One wall of an outdoor stone screen joins three deck frames to a vibrating exciter and hangs them on two spring trunnions. Datum: where the leaning line of the feed edge, drawn on past the bend, meets the underside; the plate's own foot is at x -7.8. x toward discharge, z up, mm. Ends and eight welded outer ribs, 40 deep, lean 20° toward the feed.

Deck origins: (-93,255), (-360,990), (-510,1400). From each, M16 bolts. Tension, z 0: x 390, 810, 1290, 1480, 1960, 2440, 2630, 3110, 3590, 3780, 4260, 4740. Beams: 130 x 95 rectangles about x 905, 1530, 2140, 2790, 3440, 4090, z -135. Lip: (4750,-110), (4870,-110), (4750,-200), (4870,-170). Feed: (300,-95), (320,-160), with (105,-10), (160,-60), (160,-130); on the top deck instead (85,65), (165,-45), (165,-140).

Exciter at (2100,600): 419.9 spigot, twelve M20 on 485 from 15°, 106 kN turning at 16 Hz; a 25.4 doubler backs it inside. Trunnions, 132.7 across, welded on outside, each backed inside by a 25.4 doubler: (228,540), (4128,540). Plate handling stops at 6 m. 40 a year.

The wall must hold 135 M16 bolts in place and take 106 kN turning at 16 Hz, in one piece under 6 m. I cut it by laser from 9.53 mm S235 plate and fold it. With its leaning ends it is 5.44 m long.

A length of 4900 mm and a height of 1530 mm enclose every bolt. The highest is at 1465 mm, and the top bend starts at 1508 mm.

Both long edges fold outward, so the inner face stays flat for the deck frames. The flanges are 50 mm wide overall. That leaves 50 - 9.53 = 40.5 mm outside the plate, enough to cover the 40 mm ribs.

The exciter's hole is bored to 420 mm, 0.1 mm over the spigot. The plate alone would see 106,000 / (420 x 9.53) = 26 MPa there. With the doubler the thickness is 34.9 mm and the pressure 7 MPa. The trunnions have doublers of their own, so the rest of the wall can stay thin. The M16 holes are 17.5 mm, which lets the frames be squared up before tightening.

The model, in FreeCAD:

```python
"""Near side plate. Inner face on y = 0, flanges toward -y."""

import math
import FreeCAD as App
import Part
from FreeCAD import Vector


def tan(degrees):
    return math.tan(math.radians(degrees))


SLOPE = 20
SIDE_L, SIDE_H, SIDE_T = 4900, 1530, 9.53
FOLD, FOLD_R = 50, 12  # top and bottom flanges: width over the plate, inner radius
DECK_Z = {"top": 1400, "middle": 990, "bottom": 255}
BEAM_AT, BEAM_Z = (905, 1530, 2140, 2790, 3440, 4090), -135
BEAM_BOLTS = (130, 95)
CHEEK_BOLTS = ((4750, -110), (4870, -110), (4750, -200), (4870, -170))
FEED_BEAM_BOLTS = ((300, -95), (320, -160))
FEED_FLANGE_BOLTS = ((105, -10), (160, -60), (160, -130), *FEED_BEAM_BOLTS)
FEED_CHEEK_BOLTS = ((85, 65), (165, -45), (165, -140), *FEED_BEAM_BOLTS)
RAIL_PITCH = 1150
RAIL_FIRST = 810
RAILS = 4
RAIL_BOLTS, FEED_RAIL_BOLTS = (-480, 0, 480), (-420, 0, 480)
TENSION_AT = tuple(RAIL_FIRST + n * RAIL_PITCH + x for n in range(RAILS) for x in (RAIL_BOLTS if n else FEED_RAIL_BOLTS))
EXCITER_X, EXCITER_Z = 2100, 600
SPIGOT_D = 420
FLANGE_PCD = 485
FLANGE_BOLTS = 12
CLEAR = {6: 6.6, 8: 9, 10: 11, 12: 13.5, 16: 17.5, 20: 22}


def leaning(at, z):
    """The x at height z of a line that leans like the ribs and meets the floor at x = at."""
    return at - z * tan(SLOPE)


def corners(length, height, x=0, y=0):
    return [(x + i * length / 2, y + j * height / 2) for i in (-1, 1) for j in (-1, 1)]


def frame_bolts(deck):
    """Where a deck's frame is bolted to each side plate."""
    feed = FEED_CHEEK_BOLTS if deck == "top" else FEED_FLANGE_BOLTS
    return [*feed, *(hole for at in BEAM_AT for hole in corners(*BEAM_BOLTS, at, BEAM_Z)), *CHEEK_BOLTS]


def circle_of(pcd, count, start=0):
    angles = [math.radians(start + n * 360 / count) for n in range(count)]
    return [(pcd / 2 * math.cos(a), pcd / 2 * math.sin(a)) for a in angles]


def flange_bolts():
    return circle_of(FLANGE_PCD, FLANGE_BOLTS, 180 / FLANGE_BOLTS)


def side_channel():
    """The folded plate, with square ends and longer than needed."""
    section = [
        (-FOLD, 0), (0, 0), (0, SIDE_H), (-FOLD, SIDE_H),
        (-FOLD, SIDE_H - SIDE_T), (-SIDE_T, SIDE_H - SIDE_T), (-SIDE_T, SIDE_T), (-FOLD, SIDE_T),
    ]
    points = [Vector(-SIDE_L, y, z) for y, z in section]
    channel = Part.Face(Part.makePolygon(points + points[:1])).extrude(Vector(2 * SIDE_L, 0, 0))
    for y, radius in ((-SIDE_T, FOLD_R), (0, FOLD_R + SIDE_T)):
        folds = [e for e in channel.Edges if e.Length > SIDE_L and abs(e.CenterOfMass.y - y) < 0.01]
        channel = channel.makeFillet(radius, folds)
    return channel


def side_outline(bottom=0, top=SIDE_H):
    """A parallelogram whose ends run square across the folds."""
    knee = FOLD_R + SIDE_T
    low, high = leaning(0, knee), leaning(0, SIDE_H - knee)
    edge = [(high, top), (high, SIDE_H - knee), (low, knee), (low, bottom)]
    return [*edge, *[(x + SIDE_L, z) for x, z in edge[::-1]]]


def side_holes():
    """For the frame bolts and the tension bolts, deck by deck."""
    return [(leaning(x, level), level + z) for deck, level in DECK_Z.items() for x, z in sorted(frame_bolts(deck) + [(at, 0) for at in TENSION_AT])]


def drill(x, z, diameter):
    """A cylinder across the plate."""
    return Part.makeCylinder(diameter / 2, 2 * SIDE_T, Vector(x, SIDE_T / 2, z), Vector(0, -1, 0))


outline = [Vector(x, 2 * FOLD, z) for x, z in side_outline()]
blank = Part.Face(Part.makePolygon(outline + outline[:1])).extrude(Vector(0, -4 * FOLD, 0))
plate = side_channel().common(blank)

holes = [drill(x, z, CLEAR[16]) for x, z in side_holes()]
holes.append(drill(EXCITER_X, EXCITER_Z, SPIGOT_D))
holes += [drill(EXCITER_X + x, EXCITER_Z + z, CLEAR[20]) for x, z in flange_bolts()]

result = plate.cut(holes)
Part.show(result)
```
